Along each side of a motor tooth, the winding must be kept off the iron. One piece covers one side; the same piece turned round serves the other.

- Tooth flank: 5.7 mm from tip to yoke, in a stack 22 mm long.
- The tip overhangs the flank by 0.75 mm; at that level the slot's centre line is 1.39 mm from the flank, and the next tooth's liner lies beyond it.
- The yoke's inner face runs 2.9 mm out from the flank.
- The coil builds out 1.4 mm at most over the liner.
- Plastic caps 1 mm thick and as wide as the tooth continue past both ends of the stack.
- Insulation test 1500 V AC; the slot is later filled with resin and cured at 120 °C.
- Slot space is scarce.
- 480,000 pieces yearly.

Every tenth of a millimetre here is taken from the copper, so the liner is thin sheet, not a moulding. I take 0.15 mm polyester laminate, a PET film between two PET fleeces, cut flat on a steel-rule die and creased twice into a channel. At 20 kV/mm it bears 3 kV, against the test's crest of 2.1 kV.

The back is 5.7 mm deep and fills the flank. One leg runs 1.2 mm along the tip, 0.45 mm past its edge, yet ends 0.19 mm before the slot's centre line, so neighbouring liners don't meet. The other leg runs 2.7 mm along the yoke, well past the coil's 1.55 mm.

At 23.2 mm long it stands 0.6 mm beyond the iron at each end. There it overlaps the side of the cap and covers the joint where wire could otherwise see the stack's edge.

The part in build123d (millimetres):

```python
"""Slot liner. A creased channel of film that lines one side of a tooth; its back lies on x = 0."""

from build123d import *

SHEETS = 44
SHEET_T = 0.5
STACK_L = SHEETS * SHEET_T
TIP_BACK = 9.3
YOKE_FLAT = 15
LINER_T, LINER_PAST, LINER_TIP_LEG, LINER_YOKE_LEG = 0.15, 0.6, 1.2, 2.7  # the legs cover all the iron that faces the coil

deep = YOKE_FLAT - TIP_BACK
with BuildPart() as liner:
    with BuildSketch() as section:
        Polygon((0, 0), (LINER_TIP_LEG, 0), (LINER_TIP_LEG, LINER_T), (LINER_T, LINER_T), (LINER_T, deep - LINER_T), (LINER_YOKE_LEG, deep - LINER_T), (LINER_YOKE_LEG, deep), (0, deep), align=None)
        fillet(section.vertices().filter_by_position(Axis.X, LINER_T / 2, 2 * LINER_T), LINER_T)
        fillet(section.vertices().group_by(Axis.X)[0], 2 * LINER_T)
    extrude(amount=STACK_L / 2 + LINER_PAST, both=True)

result = liner.part
```
